Near the top of a spray mast, one water hose splits into two at a tee. This part holds the tee to the mast.

- The mast's outer tube is square, 45 mm, in stainless steel. The tee's stem is upright, with its axis 23 mm from the tube's face.
- The tee's stem is 22 mm in diameter and its port points down. A nipple with a G3/8 thread, 16.7 mm across and 9 mm long, enters it from below; its hexagon is 22 mm across flats.
- Spanners must reach the nipple and the hose's nut.
- Load: fittings and hoses, about 15 N.
- It stands in the roof spray all day. 30 a year.

The nipple has to be screwed into the tee anyway, so it can do the clamping: a flat eye between its hexagon and the tee holds both, with no extra screws. The eye lies where a sealing washer would, and a G thread is parallel, so the thread itself is sealed with thread sealant.

The hole is 17 mm, to clear the thread. A ring 5 mm wide around it, 27 mm across, covers the hexagon's corners. The plate is 3 mm thick, which leaves 6 mm of thread in the tee.

A neck 12 mm wide runs to the mast and is welded there by its edge. Carrying 15 N at 23 mm, it sees 345 N mm over 18 mm³, or 19 MPa. Being narrow, it leaves the sides open for spanners.

The spanners can load it far more than the hoses do. Against twisting about the tee's stem the neck has 3 x 12²/6 = 72 mm³, and at 205 MPa it yields at about 15 N m, less than a G3/8 nipple is usually tightened to. So hold the tee by its arms while the nipple goes in, and the nipple by its hexagon while the hose's nut is done up.

I cut it by laser from the mast's own 304, so the weld needs no paint, only passivation.

The part in build123d (millimetres):

```python
"""Tee bracket."""

from build123d import *

T45 = (45, 45, 2)
SHEET = 3
MAST_Y = -467.5
TEE_AT = (12, -422, 2550)


def holes(d, *centres):
    """Round holes in the open sketch."""
    with Locations(*centres):
        Circle(d / 2, mode=Mode.SUBTRACT)


reach = TEE_AT[1] - MAST_Y - T45[1] / 2
hole = 17
width = 12
gap = 0

with BuildPart() as eye:
    with BuildSketch():
        Rectangle(reach, width, align=(Align.MIN, Align.CENTER))
        with Locations((reach, 0)):
            Circle(hole / 2 + 5)
        holes(hole, (reach, 0))
        if gap:
            with Locations((reach + hole / 2, 0)):
                Rectangle(hole, gap, mode=Mode.SUBTRACT)
    extrude(amount=SHEET)

result = eye.part
```
